An exoskeleton's thigh can be lengthened by 130 mm. On its lower, sliding half a spare loop of cable harness needs an outer cover. X runs down from the hip axis at the shortest setting, Y across, Z outboard from the link's middle.

- It closes against an inboard cover whose rim lies at Z = 18.5 mm. The cover's four screw bosses stand up to Z = 19, and the shell rests on them.
- Four 2.9 mm tapping screws come through that cover at X = 162 and 204, Y = ±36.5, and reach Z = 29.
- The 8.5 mm harness enters from above at about Z = 24, up to 8 mm to either side of the middle, and loops inside up to about Z = 44.
- The hip's shell ends at X = 141. The knee's shell sweeps a radius of 78 mm about X = 330.
- It is seen and touched by patients, so it needs a smooth white surface.
- One shape should fit both legs. 80 a year.

Between the hip's shell and the sweep of the knee there are 111 mm. I use 97 of them, from X = 146 to 243, which leaves gaps of 5 and 9 mm.

At 80 a year a mould doesn't pay, so the shell is sintered in PA12, smoothed and painted. That lets me close both ends and build the screw bosses in. The wall is 2 mm. The roof rises from 47 to 53 mm and the half width grows from 43 to 46 mm, which gives the harness its room. The ends are rounded by 14 mm above and 7 mm below, since hands and clothes brush past.

The four bosses are 7 mm across, each tied to the side wall by a 3 mm rib. Their pilot holes are 2.3 mm wide and 11 mm deep, 1 mm deeper than the screws reach. The harness comes in through a 30 mm wide notch in the upper end, open up to Z = 31. The shape is symmetrical about its middle line, so it fits either leg.

CAD program (build123d, mm):

```python
"""Thigh shell."""

import math
from bisect import bisect
from itertools import accumulate
from build123d import *

THIGH = 330
PILOT_HOLE = 2.3
WALL = 2  # shells and covers
SHELL_RIM = 19
SLEEVE_START = 146
SLEEVE_END = 243
SLEEVE_SCREWS, SLEEVE_SCREW_Y = (162, 204), 36.5
THIGH_SHELL = [(SLEEVE_START, 43, 47), (195, 45, 51), (SLEEVE_END, 46, 53)]


def both(xs, y):
    """Each x, on both sides of the X axis."""
    return [(x, k * y) for x in xs for k in (-1, 1)]


def rounds(spots, d, z0, z1, mode=Mode.ADD, plane=Plane.XY):
    """Bosses of diameter d from z0 to z1 at each spot of the plane, on the piece that is being built."""
    with Locations(*[plane * Pos(*spot[:2], z0) for spot in spots]):
        Cylinder(d / 2, z1 - z0, align=(Align.CENTER, Align.CENTER, Align.MIN), mode=mode)


def holes(spots, d, z0, z1, plane=Plane.XY):
    rounds(spots, d, z0, z1, Mode.SUBTRACT, plane)


def block(xs, ys, zs, mode=Mode.ADD):
    """A box between two values on each axis, on the piece that is being built."""
    with Locations((sum(xs) / 2, sum(ys) / 2, sum(zs) / 2)):
        Box(abs(xs[1] - xs[0]), abs(ys[1] - ys[0]), abs(zs[1] - zs[0]), mode=mode)


def section(x, y0, y1, z0, z1, n, mid, slope, side):
    """The outline across X at x: y0 to y1 wide at height mid, z0 to z1 high. n: 2 an ellipse, 3 full, 6 nearly square; (above, below) if they differ. Both halves lean in from mid by slope, the draft."""
    y, half, edges = (y0 + y1) / 2, (y1 - y0) / 2, []
    for high, power in zip((z1 - mid, z0 - mid), n if isinstance(n, tuple) else (n, n)):
        if abs(high) < 1e-6:
            edges.append(Edge.make_line((x, y1, mid), (x, y0, mid)))
            continue
        lean = min(slope * abs(high), 0.6 * half)
        turns = [k * math.pi / 400 for k in range(401)]
        rise = [abs(math.sin(t)) ** (2 / power) if 0 < k < 400 else 0 for k, t in enumerate(turns)]
        fine = [Vector(x, y + (half - lean * r) * math.copysign(abs(math.cos(t)) ** (2 / power), math.cos(t)), mid + high * r) for t, r in zip(turns, rise)]
        run = [0, *accumulate((b - a).length for a, b in zip(fine, fine[1:]))]
        spots = [(bisect(run, s := run[-1] * k / 12) - 1, s) for k in range(1, 12)]
        points = [fine[0], *(fine[i] + (fine[i + 1] - fine[i]) * ((s - run[i]) / (run[i + 1] - run[i])) for i, s in spots), fine[-1]]
        ways = [Vector(0, -lean, way * high).normalized() * (run[-1] / 12) for way in (1, -1)]
        edges.append(Edge.make_spline(points, ways, parameters=list(range(13)), scale=False))
    return Wire([edges[side < 0], Edge.make_line((x, y0, mid), (x, y1, mid))] if side else edges)


def rounded(s, depth, how):
    """Rows that close the end s over depth: a "dome", a barrel about "z" (which narrows at its tip), a "drum" with a full shoulder, or "flat" with an edge of that radius."""
    x, y0, y1, z0, z1, n, mid = s
    y, out = (y0 + y1) / 2, []
    for f in (0.12, 0.2, 0.3, 0.4, 0.5, 0.6, 0.7, 0.8, 0.87, 0.93, 0.97, 0.99, 1):
        fy, fz = {"dome": (f, f), "z": (f, 1 - (1 - f) ** 4 * 1.3), "drum": (f, (1 - (1 - f * f) ** 2) ** 0.25), "flat": (1, 1)}[how]
        edge = abs(depth) * (1 - f) * (how == "flat")
        out.append((x + depth * (1 - math.sqrt(1 - f * f)), y + (y0 - y) * fy + edge, y + (y1 - y) * fy - edge, mid + (z0 - mid) * fz + edge, mid + (z1 - mid) * fz - edge, n, mid))
    return out


def even(rows):
    """Rows at even steps, on curves that pass through the given ones and never overshoot them: a loft through uneven sections bulges."""
    flat = [(*r[:5], *(r[5] if isinstance(r[5], tuple) else (r[5], r[5])), r[6]) for r in rows]
    steps = [math.hypot(b[0] - a[0], max(abs(v - u) for u, v in zip(a[1:5], b[1:5]))) for a, b in zip(flat, flat[1:])]
    rates = [[(v - u) / h for u, v in zip(a, b)] for a, b, h in zip(flat, flat[1:], steps)]
    slopes = [rates[0], *([2 * p * q / (p + q) if p * q > 0 else 0 for p, q in zip(a, b)] for a, b in zip(rates, rates[1:])), rates[-1]]
    out, count = [], min(max(round(sum(steps) / 15), 20), 40)
    for i in range(count):
        s, k = i * sum(steps) / (count - 1), 0
        while k < len(steps) - 1 and s > steps[k]:
            s, k = s - steps[k], k + 1
        t, h = s / steps[k], steps[k]
        r = [(1 + 2 * t) * (1 - t) ** 2 * a + t * (1 - t) ** 2 * h * p + t * t * (3 - 2 * t) * b + t * t * (t - 1) * h * q for a, b, p, q in zip(flat[k], flat[k + 1], slopes[k], slopes[k + 1])]
        out.append((*r[:5], (r[5], r[6]), r[7]))
    return out


def laid(rows, wall, start, end, past):
    rows = [(*r[:5], r[5] if len(r) > 5 else 2.5, r[6] if len(r) > 6 else (r[3] + r[4]) / 2) for r in rows]
    if wall:
        slope = lambda k, i: (rows[min(k + 1, len(rows) - 1)][i] - rows[max(k - 1, 0)][i]) / (rows[min(k + 1, len(rows) - 1)][0] - rows[max(k - 1, 0)][0])
        rows = [(r[0], *(r[i] + wall * math.hypot(1, slope(k, i)) * (1 if i % 2 else -1) for i in range(1, 5)), *r[5:]) for k, r in enumerate(rows)]
    for way, how in ((1, start), (-1, end)):
        first, rest = (rows[0], rows[1:]) if way > 0 else (rows[-1], rows[-2::-1])
        first = (first[0] + way * (wall if how else -past * bool(wall)), *first[1:])
        rows = ((rounded(first, way * max(how[0] - wall, 1), how[1]) if how else [first]) + rest)[::way]
    return even(rows)


def body(rows, wall=0.0, start=None, end=None, side=0, past=1.0, draft=1.5, at=Plane.XY):
    """A smooth solid along X through rows (x, y0, y1, z0, z1, n, mid); n and mid may be left off; mid = z0 (a flat bottom) is for solid bodies with square or dome ends only.
    start, end: (depth, "dome", "z", "drum" or "flat") closes that end inside the first or last x, round or with an edge radius, and the next row lies further in than depth; None cuts it square and leaves it open.
    With wall: the room inside, which runs past an open end. side: 1 or -1 gives only what lies above or below mid; a room then reaches 1 past it, so that a half shell is the one less the other. at: where X, Y and Z lie."""
    rows = [(*r[:6], r[6] - side * bool(wall)) for r in laid(rows, wall, start, end, past)]
    near = [(rows[max(k - 1, 0)], rows[min(k + 1, len(rows) - 1)]) for k in range(len(rows))]
    steep = [min(math.hypot(1, max(abs(b[1] - a[1]), abs(b[2] - a[2])) / (b[0] - a[0])), 4) for a, b in near]
    return Solid.make_loft([at * section(*r, math.tan(math.radians(draft)) * s, side) for r, s in zip(rows, steep)])


def skin(rows, wall=0, seam=lambda x: SHELL_RIM, **ends):
    """The outboard half of a link's skin, or the room inside it."""
    return body([(x, -half, half, 2 * (seam(x) - 8) - top, top, 4, seam(x) - 8) for x, half, top in rows], wall, side=1, draft=0, **ends)


SLEEVE_HOLES = both(SLEEVE_SCREWS, SLEEVE_SCREW_Y)

ends = dict(start=(14, "flat"), end=(7, "flat"))
outside, inside = skin(THIGH_SHELL, **ends), skin(THIGH_SHELL, WALL, **ends)
with BuildPart() as shell:
    add(outside)
    with BuildPart(mode=Mode.SUBTRACT):
        add(inside)
        holes(SLEEVE_HOLES, 7, SHELL_RIM - 9, 60)  # bosses, each with a rib to the wall
        for x, y in SLEEVE_HOLES:
            block((x - 1.5, x + 1.5), (y, 1.5 * y), (SHELL_RIM - 9, 60), Mode.SUBTRACT)
    block((0, THIGH), (-100, 100), (0, SHELL_RIM), Mode.SUBTRACT)
    holes(SLEEVE_HOLES, PILOT_HOLE, SHELL_RIM, SHELL_RIM + 11)
    block((SLEEVE_START - 1, SLEEVE_START + 8), (-15, 15), (0, 31), Mode.SUBTRACT)

result = shell.part
```
